One of five identical stages, this wheel must add about 9 m of head at shut-off, at 3450 rpm, clockwise seen from the motor. Datum: the motor end of its hub.
- Shaft: hexagon, 11.11 mm across flats. The wheel slides on it under load.
- Next hub along the shaft: starts at 24, and moves with its own wheel.
- Behind: a fixed stop at 9.8, with a 17.5 mm hole for the hub, chamfered 0.7 mm on the wheel's side. The wheel must have 1.2 mm of travel to it.
- Around: a fixed wall of 80.5 mm bore; chips of 2.5 mm must pass.
- In front: a separate cover with a 34 mm eye, its underside falling from 20 at the eye to 17.5 at the rim. It is joined on permanently and takes grooves to suit the vanes.
- Torque: 0.4 N m running, 1.2 N m at start.
- Water-based coolant to 60 °C; 25,000 a year.

Half of u²/g must give 9 m, so the tip needs 13.3 m/s, which is 74 mm at 3450 rpm. That leaves more than 3 mm to the wall for chips.

At 25,000 a year I mould it in polyphenylsulfone (PPSU), open at the front so that the vanes pull straight from the tool. Six vanes, 2 mm thick, sweep back at about 20 degrees, which limits how far the power climbs with flow. They rise 0.5 mm into the cover's grooves, where ultrasonic welding melts ridges on their tops into 2.2 mm wide beads. Radii of 0.6 mm at the vane roots ease the stress there.

The disc is 2 mm thick with its back at 11, which gives the 1.2 mm of travel. The hub is 17 mm across, leaving 1.7 to 2 mm of wall at the hexagon's corners, and 22.5 long, so it stands 1.5 clear of the next. Its bore is 11.25 mm across flats at the narrowest, cored from both ends with draft.

Polycarbonate would be cheaper, but does not suit this coolant. Water-based coolants are alkaline and often carry amines, which attack it and crack it where it is stressed, the sooner at 60 °C. PPSU withstands them and can also be welded ultrasonically. It costs several times as much by weight, on about 18 g a wheel, and needs a tool heated to about 150 °C. I ask the cover's designer for PPSU too, since the cover lies in the same coolant and the weld needs the same plastic on both sides.

The model, in build123d:

```python
"""Impeller, moulded in PPSU."""

from math import cos, radians, sin, tan
from build123d import *

WALL, MOULD_DRAFT = 2, 0.6  # mouldings
IMPELLER_D = 74
DISC_AT = 11
HUB_D = 17
HUB_L = 22.5
HUB_AF = 11.25
EYE_D = 34
VANES, VANE, VANE_TIP_W, VANE_EYE_W, WELD_DEPTH = 6, [(19, 0), (28, -49), (35.3, -79)], 4.5, 7, 0.5  # swept back, 20 degrees at both ends
RIDGE_W, RIDGE_H, WELD_GROOVE, VANE_ROOT_R = 0.5, 0.4, 2.2, 0.6


def polar(r, angle):
    return r * cos(radians(angle)), r * sin(radians(angle))


def lean(length, angle):
    return length * tan(radians(angle))


def outline(corners):
    """A face through corners (u, v) or (u, v, radius)."""
    with BuildSketch() as face:
        Polygon(*[c[:2] for c in corners], align=None)
        for u, v, radius in [c for c in corners if len(c) == 3]:
            fillet(face.vertices().sort_by_distance((u, v, 0))[0], radius)
    return face.sketch


def turned(corners):
    """A body of revolution about z through corners (r, z) or (r, z, radius)."""
    with BuildPart() as body:
        with BuildSketch(Plane.XZ):
            add(outline(corners))
        revolve(axis=Axis.Z)
    return body.part


def vanes(curve, count, width):
    """Evenly spaced vanes on an arc through three polar points."""
    with BuildSketch() as face:
        with PolarLocations(0, count):
            SlotArc(Edge.make_three_point_arc(*[polar(*p) for p in curve]), width)
    return face.sketch


def cover_line(rise):
    """The cover's underside from eye to rim, or a line that lies so much higher."""
    return [(EYE_D / 2, DISC_AT + WALL + VANE_EYE_W + rise), (IMPELLER_D / 2, DISC_AT + WALL + VANE_TIP_W + rise)]


def impeller_vanes(width):
    with BuildPart() as blades:
        with BuildSketch(Plane.XY.offset(DISC_AT + WALL)):
            add(vanes(VANE, VANES, width))
        extrude(amount=VANE_EYE_W + WALL, taper=MOULD_DRAFT)
        add(turned([*cover_line(WELD_DEPTH), (IMPELLER_D / 2, 0), (EYE_D / 2, 0)]), mode=Mode.INTERSECT)
    return blades.part


def weld_ridges():
    """The energy directors, as moulded."""
    (eye, high), (rim, low) = cover_line(WELD_DEPTH)
    arc = Edge.make_three_point_arc(*[polar(*p) for p in VANE])
    with BuildPart() as ridge:
        for t in [k / 8 for k in range(9)]:
            z = high + (low - high) * ((arc @ t).length - eye) / (rim - eye)
            with BuildSketch(Plane(arc @ t + (0, 0, z), x_dir=(0, 0, 1), z_dir=arc % t)):
                Polygon((RIDGE_H, 0), (-RIDGE_H, RIDGE_W), (-RIDGE_H, -RIDGE_W), align=None)
        loft()
    return PolarLocations(0, VANES) * ridge.part


def weld_beads():
    """The ridges once they have melted into the play of the cover's grooves."""
    return impeller_vanes(WELD_GROOVE) - turned([*cover_line(0), (IMPELLER_D / 2, 0), (EYE_D / 2, 0)])


welded = True

hub, top = HUB_D / 2, DISC_AT + WALL
with BuildPart() as impeller:
    add(turned([(0, 0), (hub - lean(DISC_AT, MOULD_DRAFT), 0), (hub, DISC_AT, 1), (IMPELLER_D / 2, DISC_AT), (IMPELLER_D / 2, top),
                (hub, top, 1.5), (hub - lean(HUB_L - top, MOULD_DRAFT), HUB_L), (0, HUB_L)]))
    add(impeller_vanes(WALL))
    fillet(impeller.edges(Select.LAST).filter_by_position(Axis.Z, top - 0.1, top + 0.1), VANE_ROOT_R)
    add(weld_beads() if welded else weld_ridges())
    with BuildSketch(Plane.XY.offset(top)):  # slides on the 7/16 in hexagon; cored from both ends
        RegularPolygon(HUB_AF / 2, 6, major_radius=False)
    extrude(amount=HUB_L, both=True, taper=-MOULD_DRAFT, mode=Mode.SUBTRACT)

result = impeller.part
```
